Two of these close a welded frame beside a wheel, one in front and one behind, so we need 600 a year. Each spans two upright ribs whose inner faces are 106 mm apart and whose tops are at 122 mm above the floor. Going outward from the steering axis, a bridge over the wheel ends at 52, and a flat shelf begins at 112, with its underside at 85.5. The wheel unit fills the space below up to 114.5. The hood should keep the ribs upright and parallel, and join them to the shelf. Two 6 mm leads also run over it on one side. They need a 6.4 mm hole for a push-in tie, 86 from the axis and 14 off the middle. It's indoor equipment that gets dusty.

The frame steps down from the rib tops to the shelf, and a plain angle covers that step. I cut it from 4 mm S355 and fold it once, which gives wall and roof without a weld between them.

The wall's outer face is at 112, where the shelf butts against it, and it starts level with the shelf's underside at 85.5. The roof ends flush with the ribs at 122. Its underside is at 118, at least 3.5 mm above the wheel unit. It runs in to 55 and leaves 3 mm to the bridge.

The full 106 mm width lets both legs be welded to both ribs, so the angle braces them in two directions. The fold has a 4 mm inner radius. Both hoods get the tie hole, though only one uses it: a single part is simpler to stock than two. Tumbling takes the sharp edges off before welding, and the frame's powder coat covers the rest.

CAD program (CadQuery, mm):

```python
"""Hood."""

import cadquery as cq

RING_Z = 90
PLATE, CROSS_T, SEAT_T = 4, 5, 6  # cross ribs, pads and shelves carry stock that is milled off in the welded frame
SPIGOT_H = 1.5
SHELF_Z = RING_Z + SPIGOT_H - SEAT_T
CROSS_X = 58
RIB_X = CROSS_X - CROSS_T
RIB_TOP = 122
HOOD_Y, HOOD_EDGE = 112, 55
HOOD_TIE_AT = (-14, -86)
TIE_HOLE = 6.4

BEND_OUTER = 2 * PLATE
bend_y, bend_z = BEND_OUTER - HOOD_Y, RIB_TOP - BEND_OUTER

hood = (
    cq.Workplane("YZ")
    .moveTo(-HOOD_Y, SHELF_Z)
    .lineTo(-HOOD_Y, bend_z)
    .tangentArcPoint((bend_y, RIB_TOP), relative=False)
    .lineTo(-HOOD_EDGE, RIB_TOP)
    .lineTo(-HOOD_EDGE, RIB_TOP - PLATE)
    .lineTo(bend_y, RIB_TOP - PLATE)
    .tangentArcPoint((PLATE - HOOD_Y, bend_z), relative=False)
    .lineTo(PLATE - HOOD_Y, SHELF_Z)
    .close()
    .extrude(RIB_X, both=True)
    .copyWorkplane(cq.Workplane("XY", origin=(0, 0, RIB_TOP)))
    .pushPoints([HOOD_TIE_AT])
    .hole(TIE_HOLE, PLATE)
)

result = hood
```
